Please design the shaft of a 400 W servo motor, 20,000 a year. Stations run rearward from the mounting face.

- Output end: 14 h6, tip at -30, keyway 5 wide, 3 deep and 25 long, open at the tip; M5 thread 10 deep. It passes an 18.5 mm hole in the housing.
- Front bearing: 15 mm bore, 0 to 11.
- Rotor core: 19 mm bore, 13 to 39.6, pushed on from the front and carrying 4.5 N m. A 0.91 mm ring of 19.2 mm bore lies at each end of it.
- Rear bearing: 12 mm bore, inner ring 17.1 mm outside, 49.5 to 57.5. A retainer of 23 mm bore goes on ahead of it from the rear.
- Encoder hub: 8 mm bore, from 57.5 to its floor at 62.3. An M3 screw must clamp it against the bearing's inner ring, not against the shaft.

Loads at -15: 245 N radial in running, 392 N while a pulley is fitted. Top speed is 6500 r/min.

392 N at -15 bends the shaft most near the front bearing. At the journal's relief, 14.4 mm in diameter, the stress is about 25 MPa, so plain C45 is enough. It is turned from bar; all seats are then ground between 60° centres, which are the mouths of the two end threads.

The rotor seat is knurled and its crests are ground to 19.06 mm. They bite into the 19 mm core, where 4.5 N m makes 475 N, yet let the 19.2 mm ring pass. A collar of 22 mm, 3 mm long, starts at 40.51 and stops core and ring.

The journals are 0.01 mm over the bearings' bores, with relief grooves so that the rings seat on their shoulders. The rear journal ends at 57.1, inside the bearing, and the 7.98 mm stub ends at 61.9, 0.4 mm short of the hub's floor. The M3 screw thus clamps the hub on the inner ring alone.

CAD program (OpenSCAD, mm):

```openscad
// Shaft. The rotor's seat is knurled; its crests are ground to size between centres, with the shaft end, both journals and the encoder's stub.

$fn = 96;
eps = 0.01;

SHAFT_D = 14;
SHAFT_OUT = 30;
SHAFT_STEP_Z = -2.5;
KEY_W = 5;
KEY_DEPTH = 3;
KEY_L = 25;
END_THREAD = 5;
END_THREAD_L = 10;
END_SINK = 6.4;
CENTRE_ANGLE = 60; // both ends are threaded centres after DIN 332-D
LEAD_IN = 0.5;
EDGE = 0.3;
PITCH = [[2, 0.4], [2.5, 0.45], [3, 0.5], [5, 0.8]];
DRILL_POINT = 118;
SHEET = 0.35;
SHEETS = 76;
CORE_Z = 13;
CORE_L = SHEETS * SHEET;
CORE_END = CORE_Z + CORE_L;
ROTOR_BORE = 19;
KNURL_FIT = 0.06;
BALANCE_T = 0.91;
FRONT_BEARING = [15, 35, 11, 21.4, 21.8];
REAR_BEARING = [12, 28, 8, 17.1, 17.6];
FRONT_BEARING_Z = 0;
REAR_BEARING_Z = 49.5;
FRONT_BEARING_END = FRONT_BEARING_Z + FRONT_BEARING[2];
REAR_BEARING_END = REAR_BEARING_Z + REAR_BEARING[2];
JOURNAL_FIT = 0.01;
COLLAR_D = 22;
COLLAR_L = 3;
NECK_D = 15;
STUB_D = 8;
SHAFT_END = 61.9;
COLLAR_Z = CORE_END + BALANCE_T;
RELIEF_W = 1.3;
RELIEF_DEPTH = 0.3;
HUB_THREAD_L = 7.5;
HUB_SINK = 4.6;

// Depth of a tap drill at full diameter: three pitches past the thread.
function drill_depth(thread, length) = length + 3 * lookup(thread, PITCH);

// A blind tapped hole from z = 0 downward, with its countersink and the drill's point.
module tapped_hole(thread, length, sink, angle = 90) {
    r = thread / 2;
    core = (thread - lookup(thread, PITCH)) / 2;
    deep = drill_depth(thread, length);
    rotate_extrude()
        polygon([
            [0, eps], [sink / 2, eps], [sink / 2, 0],
            [r, (r - sink / 2) / tan(angle / 2)], [r, -length],
            [core, -length], [core, -deep],
            [0, -deep - core / tan(DRILL_POINT / 2)]
        ]);
}

FRONT_JOURNAL_R = (FRONT_BEARING[0] + JOURNAL_FIT) / 2;
REAR_JOURNAL_R = (REAR_BEARING[0] + JOURNAL_FIT) / 2;
KNURL_R = (ROTOR_BORE + KNURL_FIT) / 2;
STUB_R = (STUB_D - 0.02) / 2;
STUB_Z = REAR_BEARING_END - 0.4;

// Profiles of [radius, z], from the shaft's front end to its rear end.
SHAFT_FRONT = [
    [SHAFT_D / 2 - LEAD_IN, -SHAFT_OUT],
    [SHAFT_D / 2, LEAD_IN - SHAFT_OUT],
    [SHAFT_D / 2, SHAFT_STEP_Z],
    [FRONT_JOURNAL_R, SHAFT_STEP_Z + 0.8],
    [FRONT_JOURNAL_R, FRONT_BEARING_END],
    [KNURL_R - EDGE, FRONT_BEARING_END],
    [KNURL_R, FRONT_BEARING_END + 0.8],
    [KNURL_R, COLLAR_Z],
    [COLLAR_D / 2 - EDGE, COLLAR_Z],
    [COLLAR_D / 2, COLLAR_Z + EDGE]
];
SHAFT_REAR = [
    [COLLAR_D / 2, COLLAR_Z + COLLAR_L - EDGE],
    [COLLAR_D / 2 - EDGE, COLLAR_Z + COLLAR_L],
    [NECK_D / 2, COLLAR_Z + COLLAR_L],
    [NECK_D / 2, REAR_BEARING_Z - EDGE],
    [NECK_D / 2 - EDGE, REAR_BEARING_Z],
    [REAR_JOURNAL_R, REAR_BEARING_Z],
    [REAR_JOURNAL_R, STUB_Z - 0.8],
    [REAR_JOURNAL_R - EDGE, STUB_Z],
    [STUB_R, STUB_Z],
    [STUB_R, SHAFT_END - EDGE],
    [STUB_R - EDGE, SHAFT_END]
];
RELIEFS = [
    [FRONT_JOURNAL_R, FRONT_BEARING_END - RELIEF_W],
    [REAR_JOURNAL_R, REAR_BEARING_Z]
];

module blank() {
    rotate_extrude()
        difference() {
            polygon(concat([[0, -SHAFT_OUT]], SHAFT_FRONT, SHAFT_REAR, [[0, SHAFT_END]]));
            for (relief = RELIEFS)
                translate([relief[0] - RELIEF_DEPTH, relief[1]])
                    square([RELIEF_DEPTH + 1, RELIEF_W]);
        }
}

// The keyway runs out through the shaft's front end.
module keyway() {
    translate([0, SHAFT_D / 2 - KEY_DEPTH, 0])
        rotate([-90, 0, 0])
            linear_extrude(KEY_DEPTH + 1)
                hull()
                    for (side = [-1, 1])
                        translate([0, SHAFT_OUT + side * (KEY_L - KEY_W / 2)])
                            circle(d = KEY_W);
}

difference() {
    blank();
    keyway();
    translate([0, 0, -SHAFT_OUT])
        rotate([180, 0, 0])
            tapped_hole(END_THREAD, END_THREAD_L, END_SINK, CENTRE_ANGLE);
    translate([0, 0, SHAFT_END])
        tapped_hole(3, HUB_THREAD_L, HUB_SINK, CENTRE_ANGLE);
}
```
